Between a lift's top plate and its motor stands a housing that encloses the shaft coupling and keeps both shafts in line. Datum: its seat on the plate, on the screw's axis; front is −x.

- Plate: recess 40 H7, 1.5 mm deep; M3 threads 8.5 mm deep, 17 mm from the axis on x and y.
- Bearing retainer inside: 28 × 25 mm, corners R4, screw heads up to 9.2 mm.
- Lock nut 17 mm across, up to 11 mm; coupling 19 mm across, from 11.5 to 39.5 mm.
- Motor adapter on top at 41 mm: 31 × 40 mm plate, 25 mm spigot 2 mm long, M3 screws at x ±12.4, y ±17, reaching in 4.5 mm.
- A key must reach the coupling's clamp screws: at 14.75 mm from the front, y +6.5 or −6.5 by the coupling's hand; at 36.25 mm from the back, y +6.5.
- Motor: 0.25 kg, 0.19 N m.
- At most 50 mm across; 300 a year.

Alignment comes first, so the foot, its 40 mm pilot and the 25 mm bore are turned in one chucking from 6061-T6. The pilot is made 0 to 0.025 mm under 40. The rest is milled, then the piece is tumbled and anodised.

The foot is round, but the adapter's screws lie 21 mm from the axis, outside its 20 mm radius. The top 13.5 mm is therefore a 42.5 mm square.

The bore leaves 3 mm round the coupling. It is too narrow for the retainer, so a pocket 29 × 26 mm and 10 mm deep opens the foot, with 0.5 mm to spare at each side and 0.8 mm over the screw heads.

Four long M3 screws run down through the walls. Their heads sink 7 mm, since the adapter overlaps all four. Two 5 mm holes in front and one in the back admit the key.

The model, in build123d:

```python
"""Coupling housing."""

import math
from build123d import *

LOW = (Align.CENTER, Align.CENTER, Align.MIN)
PITCH = {1.6: 0.35, 2.5: 0.45, 3: 0.5, 4: 0.7}
CLEAR = {3: 3.4, 4: 4.5, 5: 5.5, 6: 6.6}
SINK = {3: (6, 3.3), 4: (8, 4.5), 5: (9.5, 5.2), 6: (11.5, 6.2)}
DRILL_POINT = 140
RUN_OUT = 3  # pitches of drilled hole under a blind thread
MOUTH = 0.3  # countersink of tapped and reamed holes
EDGE = 0.3  # broken edges
LEAD_IN = 0.5  # chamfer of pilots and seats
BASE_T, TOP_T = 9.5, 16
BACK_H = 96
TOP_Z = BASE_T + BACK_H
LIP_T = 2
SEAT_DEEP = 1.5  # recess that centres the housing
SEAT_Z = TOP_T - SEAT_DEEP
RETAINER_L = 28
RETAINER_W = 25
RETAINER_R = 4
BEARING_Z = TOP_Z + LIP_T
PILOT_PLAY = 0.01
HOUSING_SEAT, HOUSING_H, HOUSING_BORE = 40, 41, 25
HOUSING_D = HOUSING_SEAT - PILOT_PLAY
FLANGE_W, FLANGE_T, FLANGE_CORNER = 42.5, 13.5, 1.3
POCKET_L, POCKET_W, POCKET_R, POCKET_DEEP = RETAINER_L + 1, RETAINER_W + 1, RETAINER_R + 0.5, 10  # clears the retainer
HOUSING_CIRCLE, HOUSING_SINK = 17, 7
HOUSING_HOLES = [(x * HOUSING_CIRCLE, y * HOUSING_CIRCLE) for x, y in ((1, 0), (0, 1), (-1, 0), (0, -1))]
ACCESS_D, ACCESS_Y = 5, 6.5  # two holes in front at the lower clamp screw, one for a coupling of either hand
HOUSING_Z = TOP_Z + SEAT_Z
ADAPTER_HOLES = [(x * 12.4, y * 17) for x in (-1, 1) for y in (-1, 1)]
ADAPTER_THREAD = 6
JOURNAL_L = 16
LOCK_THREAD_L = 8
COUPLING_L = 28
CLAMP_END = 3.25
COUPLING_Z = BEARING_Z + JOURNAL_L + LOCK_THREAD_L
CLAMP_Z = (CLAMP_END, COUPLING_L - CLAMP_END)
ACCESS_Z, BACK_ACCESS_Z = (COUPLING_Z + z - HOUSING_Z for z in CLAMP_Z)


def tap_drill(d):
    return round(d - PITCH[d], 2)


def drill_depth(d, thread):
    """Full-diameter depth of the drilled hole for a blind thread."""
    return thread + RUN_OUT * PITCH[d]


def point_length(d):
    return d / 2 / math.tan(math.radians(DRILL_POINT / 2))


def turned(*profile):
    """A round body through (radius, z) corners."""
    with BuildPart() as body:
        with BuildSketch(Plane.XZ):
            with BuildLine():
                Polyline(*profile, close=True)
            make_face()
        revolve(axis=Axis.Z)
    return body.part


def tapped_hole(d, thread):
    """A blind thread from z = 0 down: countersunk mouth, thread, drilled run-out and point."""
    r, core, deep = d / 2, tap_drill(d) / 2, drill_depth(d, thread)
    return turned((0, 0), (r + MOUTH, 0), (r, -MOUTH), (r, -thread), (core, -thread), (core, -deep), (0, -deep - point_length(2 * core)))


def lead_in_hole(d, depth, lead=MOUTH):
    """A flat-bottomed or through hole from z = 0 down, with a chamfered mouth."""
    return turned((0, 0), (d / 2 + lead, 0), (d / 2, -lead), (d / 2, -depth), (0, -depth))


def facing(direction, *points):
    """Places on a face that looks along direction."""
    return [Plane(origin=point, z_dir=direction).location for point in points]


with BuildPart() as housing:
    Cylinder(HOUSING_D / 2, HOUSING_H - FLANGE_T, align=LOW)
    chamfer(housing.edges().sort_by(Axis.Z)[0], EDGE)
    with BuildSketch(Plane.XY.offset(HOUSING_H)) as flange:
        Rectangle(FLANGE_W, FLANGE_W)
        chamfer(flange.vertices(), FLANGE_CORNER)
    extrude(amount=-FLANGE_T)
    chamfer(housing.faces().sort_by(Axis.Z)[-1].edges(), EDGE)
    with Locations((0, 0, HOUSING_H)):
        add(lead_in_hole(HOUSING_BORE, HOUSING_H, LEAD_IN), mode=Mode.SUBTRACT)
    with BuildSketch():
        RectangleRounded(POCKET_L, POCKET_W, POCKET_R)
    extrude(amount=POCKET_DEEP, mode=Mode.SUBTRACT)
    with Locations(*[(x, y, HOUSING_H) for x, y in HOUSING_HOLES]):
        CounterBoreHole(CLEAR[3] / 2, SINK[3][0] / 2, HOUSING_SINK)
    with Locations(*[(x, y, HOUSING_H) for x, y in ADAPTER_HOLES]):
        add(tapped_hole(3, ADAPTER_THREAD), mode=Mode.SUBTRACT)
    with BuildSketch(Plane.YZ):
        with Locations((-ACCESS_Y, ACCESS_Z), (ACCESS_Y, ACCESS_Z)):
            Circle(ACCESS_D / 2)
    extrude(amount=-HOUSING_D / 2, mode=Mode.SUBTRACT)
    with Locations(*facing((1, 0, 0), (FLANGE_W / 2, ACCESS_Y, BACK_ACCESS_Z))):
        Hole(ACCESS_D / 2, FLANGE_W / 2)

result = housing.part
```
